Inside an underwater vehicle's housing, this part carries the circuit boards and leads 14 W from eight speed controllers into the metal end flange. Datum: x forward from the flange's inner face, y across, z up from a plane 18 mm below the housing's axis.
- Tube: 90 mm bore.
- Flange: M3 screws along x at y = ±37, z = 6 and 26.
- Power board: 66 × 148 mm, from x = 45 to 193, M3 at x = 49.5 and 188.5, y = ±29. Insulation, board, controllers and squeezed pads stack 24.8 mm high.
- Lid, 80 mm wide, on that stack: M3 from above at x = 76 and 150, y = ±37. It collects the heat.
- Under the board a plug, 26 mm wide, needs open space from x = 0 to 65.
- Tray underneath: M3 at x = 166 and 190, y = ±19.
- 12 a year.

A channel lying on its back answers the whole list: the floor carries the board, the legs carry the lid, and both lead heat to the flange. Aluminium channel is stock, so the part is sawn, milled to size and drilled.

It is 80 mm wide with 6 mm walls, which leaves room for M3 threads in the ends and tops of the legs. The lower corners lie 43.9 mm from the axis, inside the tube's 45. The legs are milled to 30.8 mm: a 6 mm floor and the 24.8 mm stack. That height sets how hard the pads are pressed.

The floor is open for 68 mm from the flange, 48 mm wide, for the plug. The section there is still 490 mm². From the lid's middle to the flange the metal has about 1.2 K/W, or 17 K at 14 W. The joints add to that, so they take thermal paste.

The part in CadQuery (millimetres):

```python
"""Heat sink. Stock channel, lying along x on its back. It carries all the boards, and leads the controllers' heat from its lid into the end flange and the water; both joints take thermal paste.
The solid lies on the brief's datum. In the constants, x runs across, y backward from the flange's inner face, and z up from the housing's axis."""

import cadquery as cq

PITCH = {2: 0.4, 2.5: 0.45, 3: 0.5, 4: 0.7, 5: 0.8, 6: 1, 8: 1.25, 10: 1.5, 24: 1.5}


def drilled(d, depth, thread=None):
    """A blind hole that runs to -z, with the drill's point; a thread is drawn at its major diameter."""
    core = d - PITCH[d] if thread else d
    mouth = [(d / 2, 0), (d / 2, -thread), (core / 2, -thread)] if thread else [(d / 2, 0)]
    return (
        cq.Workplane("XZ")
        .polyline([(0, 0), *mouth, (core / 2, -depth), (0, -depth - 0.3 * core)])
        .close()
        .revolve(360, (0, 0), (0, 1))
    )


CAP_DRILL = 9.5
CAP_THREAD = 8
SINK_W, SINK_WALL, SINK_L, SINK_BOTTOM, SINK_BOLTS_Z = 80, 6, 196, -18, (8, -12)
NOTCH_HALF, NOTCH_END, NOTCH_R = 24, -68, 9   # the floor is open round the board's plug
BED_T = 3
PCB_T = 1.6
PAD_SQUEEZE = 0.8
POWER_Y = -119
POWER_HOLE = (29, 69.5)
ESC_SIZE = (7, 32, 18)
ESC_ROWS = (35, -23)
THERMAL_PAD = (64, 32, 3)
LID_SCREW = 37
BOARD_Z = SINK_BOTTOM + SINK_WALL + BED_T
BOARD_TOP = BOARD_Z + PCB_T
SINK_TOP = BOARD_TOP + ESC_SIZE[2] + THERMAL_PAD[2] - PAD_SQUEEZE
SINK_H, LEG_X = SINK_TOP - SINK_BOTTOM, (SINK_W - SINK_WALL) / 2
SINK_BOLTS = [(s * LEG_X, z) for s in (-1, 1) for z in SINK_BOLTS_Z]
LID_Y = POWER_Y + sum(ESC_ROWS) / 2
TRAY_ROOT = -160
TRAY_HOLE = (19, 12)


def corners(hole, y=0.0):
    return [(sx * hole[0], y + sy * hole[1]) for sy in (-1, 1) for sx in (-1, 1)]


BOARD_SCREWS = corners(POWER_HOLE, POWER_Y)
TRAY_SCREWS, LID_SCREWS = corners(TRAY_HOLE, (TRAY_ROOT - SINK_L) / 2), corners((LEG_X, LID_SCREW), LID_Y)
SINK_ENDS = [(z - SINK_BOTTOM, x) for x, z in SINK_BOLTS]
SINK_LEGS = [(-y, x) for x, y in LID_SCREWS]
SINK_HOLES = [(-y, x) for x, y in BOARD_SCREWS + TRAY_SCREWS]

channel = (False, True, False)
sink = cq.Workplane("XY").box(SINK_L, SINK_W, SINK_H, centered=channel)
sink = sink.cut(
    cq.Workplane("XY", origin=(0, 0, SINK_WALL))
    .box(SINK_L, SINK_W - 2 * SINK_WALL, SINK_H, centered=channel)
)

notch = (
    cq.Workplane("XY")
    .box(-2 * NOTCH_END, 2 * NOTCH_HALF, SINK_WALL, centered=(True, True, False))
    .edges("|Z")
    .fillet(NOTCH_R)
)
sink = sink.cut(notch)

screw = drilled(3, CAP_DRILL, CAP_THREAD).val()
ends = (
    cq.Workplane("ZY")
    .pushPoints(SINK_ENDS)
    .eachpoint(lambda loc: screw.moved(loc), useLocalCoordinates=True)
)
legs = (
    cq.Workplane("XY", origin=(0, 0, SINK_H))
    .pushPoints(SINK_LEGS)
    .eachpoint(lambda loc: screw.moved(loc), useLocalCoordinates=True)
)
sink = sink.cut(ends).cut(legs)

holes = cq.Workplane("XY").pushPoints(SINK_HOLES).circle(3 / 2).extrude(SINK_WALL)   # M3
sink = sink.cut(holes)

result = sink
```
